Design the coolant line that lies in the long groove of a cold plate and takes up half of its 2 kW. Power modules are screwed down over it, so it has to end level with the plate's face.

From the plate's near left lower corner, the groove starts at the edge x 480, y 376. It turns at x 32.5 to y 241.5, at x 435.5 to y 196.5, at x 32.5 to y 64.5, and leaves at x 480. Its bends are 22.5 mm on the centre line. The section is a U with a 5.1 mm floor radius, centred at z 14.5; the finished face is at z 18. Heat-conducting epoxy, 0.1 mm thick on the groove's floor and walls, bonds the line in.

Both ends take 10 mm compression fittings, which need 15 mm of round tube and, in soft copper, a support sleeve in the bore. Fitters may pull with 150 N at the tube's tip. Flow is 4 L/min of water-glycol at 6 bar, tested at 9 bar. No leak is tolerable over the electronics. Yearly need: 500.

A leak is ruled out, so the line is one 2.0 m length of 10 x 1 mm copper without a joint. It is draw-bent soft, because the outside of each bend stretches by 5 / 22.5 = 22%.

In the groove it is pressed to a D: round below, flat on top, with 2 mm corners. Its girth stays that of the round tube. A 0.2 mm skim brings it level with the face and leaves 0.8 mm of wall. At 9 bar the flat sees about 45 MPa, against a yield near 70.

The flat ends 2 mm past the plate and runs back to round over 4 mm. The stubs stand out 26 mm, so 20 mm is round for the fitting. A 0.3 mm chamfer leads the ferrule on.

The weak place is the plate's edge. There 150 N x 26 mm gives 80 MPa in the lowest fibre, which yields a little; a full hinge needs 56 MPa, so it should not fold.

The model, in CadQuery:

```python
"""Outer tube."""

import cadquery as cq

LENGTH = 480
WIDTH = 425
TUBE_D, BEND_R, STUB = 10, 22.5, 26
LEAD_IN = 0.3  # chamfer for the fitting's ferrule
WALL = 1
CROWN = 3.5  # the finished flat above the tube's axis
CROWN_R = 2  # the pressed corners, one wall thickness inside
SKIM = 0.2  # cut off plate, copper and cured epoxy in one pass
OVERRUN, RUN_OUT = 2, 4  # the flat runs on past the plate's edge, and then back to round
FLAT_X = LENGTH + OVERRUN
PORT_X = LENGTH + STUB
Y1 = 376
Y4 = 241.5
Y5 = 196.5
Y8 = 64.5
OUTER_X = 32.5
RETURN_X = 435.5


def route():
    """The centre line of the pressed length, from one exit to the other."""
    return (
        cq.Workplane("XY")
        .moveTo(FLAT_X, Y1)
        .lineTo(OUTER_X + BEND_R, Y1)
        .tangentArcPoint((-BEND_R, -BEND_R))
        .lineTo(OUTER_X, Y4 + BEND_R)
        .tangentArcPoint((BEND_R, -BEND_R))
        .lineTo(RETURN_X - BEND_R, Y4)
        .tangentArcPoint((BEND_R, -BEND_R))
        .tangentArcPoint((-BEND_R, -BEND_R))
        .lineTo(OUTER_X + BEND_R, Y5)
        .tangentArcPoint((-BEND_R, -BEND_R))
        .lineTo(OUTER_X, Y8 + BEND_R)
        .tangentArcPoint((BEND_R, -BEND_R))
        .lineTo(FLAT_X, Y8)
    )


def across(x, y, z=0):
    """The plane square to a run."""
    return cq.Workplane("YZ", origin=(x, y, z))


def pressed_section(y, inset):
    """The D that the groove and the flat die give the tube, with the girth of the round one."""
    radius, height, corner = TUBE_D / 2 - inset, CROWN + SKIM - inset, CROWN_R - inset
    return (
        across(FLAT_X, y)
        .moveTo(-radius, 0)
        .threePointArc((0, -radius), (radius, 0))
        .lineTo(radius, height - corner)
        .tangentArcPoint((-corner, corner))
        .lineTo(corner - radius, height)
        .tangentArcPoint((-corner, -corner))
        .close()
    )


def tube_body(inset):
    """A tube's outside, or with the wall as inset its bore. The axis lies in z = 0."""
    radius, round_x = TUBE_D / 2 - inset, FLAT_X + RUN_OUT

    # Pressed lengths
    body = pressed_section(Y1, inset).sweep(route())

    for y in (Y1, Y8):
        # Run-outs beyond the plate's edge
        body = body.union(
            pressed_section(y, inset).workplane(offset=RUN_OUT).circle(radius).loft()
        )

        # Stubs
        body = body.union(across(round_x, y).circle(radius).extrude(PORT_X - round_x))
    return body


tube = (
    tube_body(0)
    .cut(tube_body(WALL))
    .faces(">X")
    .edges(cq.selectors.RadiusNthSelector(-1))
    .chamfer(LEAD_IN)
)

# The crown is skimmed with the plate
tube = tube.cut(
    cq.Workplane("XY", origin=(0, 0, CROWN)).box(FLAT_X, WIDTH, TUBE_D, centered=False)
)

result = tube
```
